A small tracked carrier has a steel box between two rubber belts. Three identical members under the box carry the track frames on both sides.

- The box underside is 164 mm above the floor, and its sides are 185 mm from the middle.
- Each track frame has two upright steel plates, 225 to 231 mm and 319 to 325 mm from the middle. Their top edges are level with the box underside.
- The belts' outer edges are 350 mm from the middle; nothing may stand outside them.
- The member passes between 120 mm wheels at 216 mm centres, whose axles are 95 mm above the floor.
- Worst load: the whole 520 kg on one end, 275 mm from the middle.
- Mud and stones; the ends are within reach of hands.
- 360 a year.

One straight member has to reach both track frames, so it runs right through under the box. I saw it from 40 x 40 x 3 S355 square tube and weld it in.

The load is 5.1 kN, acting 90 mm outside the box wall. That is 459 N m, or about 100 MPa in this section, well under the 355 MPa yield. The wheels leave 96 mm between them at axle height, so 40 mm passes easily.

At 690 mm long, each end stands 20 mm beyond the outer plate. That leaves room for a weld on both faces of the plate and stays 5 mm inside the belt's edge. The ends stay open. Their edges are broken by 0.3 mm inside and out, because hands reach them.

The part in FreeCAD (millimetres):

```python
"""Cross tube."""

import math
import FreeCAD as App
import Part
from FreeCAD import Vector

EDGE_BREAK = 0.3
CROSS_TUBE, CROSS_LENGTH = (40, 40, 3), 690


def rounded_rectangle(w, h, radius):
    """A face on XY, centred on the origin."""
    x, y = w / 2 - radius, h / 2 - radius
    arcs = []
    for cx, cy, start in ((x, y, 0), (-x, y, 90), (-x, -y, 180), (x, -y, 270)):
        points = []
        for angle in (start, start + 45, start + 90):
            a = math.radians(angle)
            points.append(Vector(cx + radius * math.cos(a), cy + radius * math.sin(a), 0))
        arcs.append(points)
    edges = []
    for i, points in enumerate(arcs):
        edges.append(Part.Arc(*points).toShape())
        edges.append(Part.LineSegment(points[2], arcs[(i + 1) % 4][0]).toShape())
    return Part.Face(Part.Wire(edges))


def tube_section(size):
    """A cold-formed tube: its outside corners have twice the wall as radius."""
    w, h, wall = size
    outside = rounded_rectangle(w, h, 2 * wall)
    inside = rounded_rectangle(w - 2 * wall, h - 2 * wall, wall)
    return outside.cut(inside).Faces[0]


def sawn_tube(size, length):
    """A tube along z, cut square at both ends."""
    return tube_section(size).extrude(Vector(0, 0, length))


def cut_edges(part, *heights):
    """The edges of the end faces at the given heights."""
    return [e for e in part.Edges if any(abs(e.CenterOfMass.z - z) < 1e-3 for z in heights)]


tube = sawn_tube(CROSS_TUBE, CROSS_LENGTH)
tube = tube.makeChamfer(EDGE_BREAK, cut_edges(tube, 0, CROSS_LENGTH))

result = tube
Part.show(result)
```
